Design the cover on a small quadcopter's back, through which a GPS module looks at the sky.

Datum: ground z = 0, centreline x = 0, y toward the tail; mm.

- It lies flush in a 1.2 deep recess of the curved body, whose surface is supplied. The recess's floor is open within x ±10.3, y −20.5 to 39.5.
- The recess runs through (0, −31), (±10, −30), (±19.3, −26.5), (±17, −10), (±14.5, 14), (±12.5, 38) and (±11, 50), widened by 0.15, with 3.65 corner radii. In the middle of its rear edge a pocket, 5 wide, reaches back to y 50.7.
- No fastener may show. The body offers two cups on the centreline, 3.4 across at the floor, at y −25 (floor z 62.7) and y 44 (floor z 64.9), each with a 1.6 hole for a screw from inside.
- The module is held by a 14 x 14 foam pad, which needs a level seat at z 66.6, centred on y −6.
- Satellite signals must pass. Outdoor use.
- 100,000 a year.

Satellite signals rule out metal, so this is an ABS moulding. Sunlight makes plain ABS brittle, so the grade must be UV-stabilised. It is 1.1 mm thick and follows the body's own surface. In a 1.2 mm recess that leaves 0.1 mm underneath, so the cover sits flush and doesn't rock on high spots. Round the edge there is a 0.15 mm gap, which grows to 0.7 mm at the pocket, where the stub of the gate needs room.

The back is curved but the GPS module must lie level. A square rib, 13 mm outside and 11.8 mm inside, hangs from the roof and ends in one plane at z 66.6. The foam pad sticks to its rim. A solid block would do the same, but it would be thick and leave a sink mark on the most visible surface. A rib 1 mm thick under the 1.1 mm roof would still show as a square; about 0.6 mm is the limit, so the rib is 0.6 mm thick. Alone it would give the foam only 30 mm² to stick to. A second such square within it, 6.6 mm outside and 5.4 mm inside, makes that 44 mm². A cross would serve the foam as well, but it would be 0.9 mm thick where its ribs meet.

Two 3 mm bosses stand on the floors of the body's cups and set the cover's height. They have 0.2 mm of room all round and the edge has 0.15 mm, but a 1.4 mm screw has only 0.1 mm in the body's 1.6 mm hole, so the two screws locate the cover sideways. Each has a 1.1 mm pilot for a thread-forming screw from inside, so no fastener shows on top. The pilots run up to the roof's underside, 4.5 mm at the front and 4.2 mm at the rear. A depth of 3.6 mm would hold the screws, but it would leave 2.0 mm of plastic above the front pilot and 1.7 mm above the rear one, and both spots would sink. The bosses' walls are 0.95 mm thick to hold the thread, which is also over the 0.6 mm limit, so a groove 0.8 mm wide and 0.3 mm deep runs round the root of each boss in the roof's underside.

The part in CadQuery (millimetres):

```python
"""Back cover."""

import math
import cadquery as cq

WALL = 1.1
DRAFT = 1.0
LEAN = math.tan(math.radians(DRAFT))
PILOT = 1.1
BOSS = 3.0
REAR_SEAM = 24.2
EYE_Z = 47.5
CANOPY = [(-89, 28.4, 48.2, 21, 51.8, 49), (-81.5, 30, 50, 22, 55.2, 52.7), (-72, 31.6, 52.6, 24.5, 59.4, 57.6), (-59, 32.8, 56, 27, 63.6, 63),
          (-44, 33.3, 58, 27.5, 65.6, 66.2), (-31, 33.3, 58.4, 26, 66.5, 67.8), (-25, 32.2, 59.2, 24.5, 67, 68.3), (-18, 26.5, 61.4, 21.5, 67.5, 68.7),
          (-10, 21.2, 64, 19, 68, 69), (2, 21.8, 65, 19, 68.5, 69.3), (16, 22.3, 65, 18.8, 69.1, 69.8), (30, 22.3, 64, 18.4, 69.4, 70.1),
          (42, 20.2, 58, 15.5, 69.6, 70.2), (62, 19.8, 49, 12, 69.6, 70.2)]
BACK = [(0, -31), (10, -30), (19.3, -26.5), (17, -10), (14.5, 14), (12.5, 38), (11, 50)]
BACK_SCREWS = (-25, 44)
BACK_SEAT = (62.7, 64.9)
GPS_Y = -6
GPS_Z = 66.6


def post(x, y, z0, z1, d, lean=0.0):
    """A round boss or hole, d across at z0, which narrows by lean degrees toward z1."""
    high = z1 - z0
    if lean:
        top = d / 2 - high * math.tan(math.radians(lean))
        return cq.Workplane(obj=cq.Solid.makeCone(d / 2, top, high, cq.Vector(x, y, z0)))
    return cq.Workplane("XY", origin=(x, y, z0)).circle(d / 2).extrude(high)


def block(x0, x1, y0, y1, z0, z1, lean=0.0):
    """A rib or pocket with these sizes at z0, drafted toward z1."""
    grow = (z1 - z0) * math.tan(math.radians(lean))
    return (
        cq.Workplane("XY", origin=((x0 + x1) / 2, (y0 + y1) / 2, z0))
        .rect(x1 - x0, y1 - y0)
        .workplane(offset=z1 - z0)
        .rect(x1 - x0 - 2 * grow, y1 - y0 - 2 * grow)
        .loft(ruled=True)
    )


def both_sides(half):
    return half + [(-x, y) for x, y in half[::-1] if x]


def even(rows, step):
    """Rows at even steps, on curves that pass through the given ones without overshoot."""
    rates = [[(v - u) / (b[0] - a[0]) for u, v in zip(a, b)] for a, b in zip(rows, rows[1:])]
    slopes = [rates[0], *([2 * p * q / (p + q) if p * q > 0 else 0 for p, q in zip(a, b)] for a, b in zip(rates, rates[1:])), rates[-1]]
    count, out = round((rows[-1][0] - rows[0][0]) / step), []
    for i in range(count + 1):
        s = rows[0][0] + (rows[-1][0] - rows[0][0]) * i / count
        k = min(sum(r[0] <= s for r in rows), len(rows) - 1) - 1
        h = rows[k + 1][0] - rows[k][0]
        t = (s - rows[k][0]) / h
        out.append([(1 + 2 * t) * (1 - t) ** 2 * a + t * (1 - t) ** 2 * h * p + t * t * (3 - 2 * t) * b + t * t * (t - 1) * h * q
                    for a, b, p, q in zip(rows[k], rows[k + 1], slopes[k], slopes[k + 1])])
    return out


def pole_curve(poles):
    """A clamped, uniform cubic B-spline with these poles, drawn through its knots."""
    p = poles
    knots = [
        p[0],
        p[1] * (1 / 4) + p[2] * (7 / 12) + p[3] * (1 / 6),
        *((a + b * 4 + c) * (1 / 6) for a, b, c in zip(p[2:-2], p[3:-2], p[4:-2])),
        p[-4] * (1 / 6) + p[-3] * (7 / 12) + p[-2] * (1 / 4),
        p[-1],
    ]
    return cq.Edge.makeSpline(
        knots,
        tangents=[(p[1] - p[0]) * 3, (p[-1] - p[-2]) * 3],
        parameters=[float(i) for i in range(len(knots))],
        scale=False,
    )


def skin(depth=0.0):
    """The canopy as a solid, depth under its outer face."""
    foot = REAR_SEAM - 4
    net = []
    for y, width, flank_z, x, z, crown in even(CANOPY, 4):
        flank = [cq.Vector(width - LEAN * (h - EYE_Z), y, h) for h in (foot + depth, (foot + flank_z) / 2, flank_z - 1.5, flank_z)]
        shoulder = cq.Vector(x, y, z)
        half = [*flank, (flank[-1] + shoulder) * 0.5 + cq.Vector(0.7, 0, 0.7), shoulder,
                cq.Vector(0.62 * x, y, crown + 0.3 * (z - crown)), cq.Vector(0.4 * x, y, crown)]
        net.append(half + [cq.Vector(-p.x, p.y, p.z) for p in half[::-1]])
    sections = []
    for i, row in enumerate(net):
        poles, last = [], len(row) - 1
        for j, p in enumerate(row):
            along = net[min(i + 1, len(net) - 1)][j] - net[max(i - 1, 0)][j]
            around = cq.Vector(0, 0, 0)
            if j > 0:
                around = around + (p - row[j - 1]).normalized()
            if j < last:
                around = around + (row[j + 1] - p).normalized()
            n = along.cross(around).normalized()
            poles.append(p - cq.Vector(n.x, 0, n.z) * (depth / (n.x ** 2 + n.z ** 2)))
        sections.append(cq.Wire.assembleEdges([pole_curve(poles), cq.Edge.makeLine(poles[-1], poles[0])]))
    return cq.Workplane(obj=cq.Solid.makeLoft(sections))


def back_outline(z0=55, z1=80):
    return (
        cq.Workplane("XY", origin=(0, 0, z0))
        .polyline(both_sides(BACK))
        .close()
        .extrude(z1 - z0)
        .edges("|Z")
        .fillet(3.5)
    )


# screw bosses and the seat of the GPS module
inside = cq.Workplane("XY")
for half in (6.5, 3.3):  # two square ribs, thin enough not to leave sink marks
    hollow = half - 0.6
    inside = inside.union(block(-half, half, GPS_Y - half, GPS_Y + half, GPS_Z, 76, -DRAFT))
    inside = inside.cut(block(-hollow, hollow, GPS_Y - hollow, GPS_Y + hollow, GPS_Z, 76, DRAFT))
for y, seat in zip(BACK_SCREWS, BACK_SEAT):
    inside = inside.union(post(0, y, seat, 76, BOSS, -DRAFT))
    inside = inside.cut(post(0, y, seat, 76, PILOT))  # the roof closes it
inside = inside.intersect(skin(WALL / 2))

# in the roof's underside, round the roots of the bosses, against sink marks
grooves = (
    cq.Workplane("XY", origin=(0, 0, 60))
    .pushPoints([(0, y) for y in BACK_SCREWS])
    .circle((BOSS + 1.8) / 2)
    .circle(BOSS / 2)
    .extrude(16)
    .intersect(skin(WALL - 0.3))
)

result = (
    back_outline()
    .intersect(skin())
    .cut(skin(WALL))
    .cut(grooves)
    .union(inside)
)
```
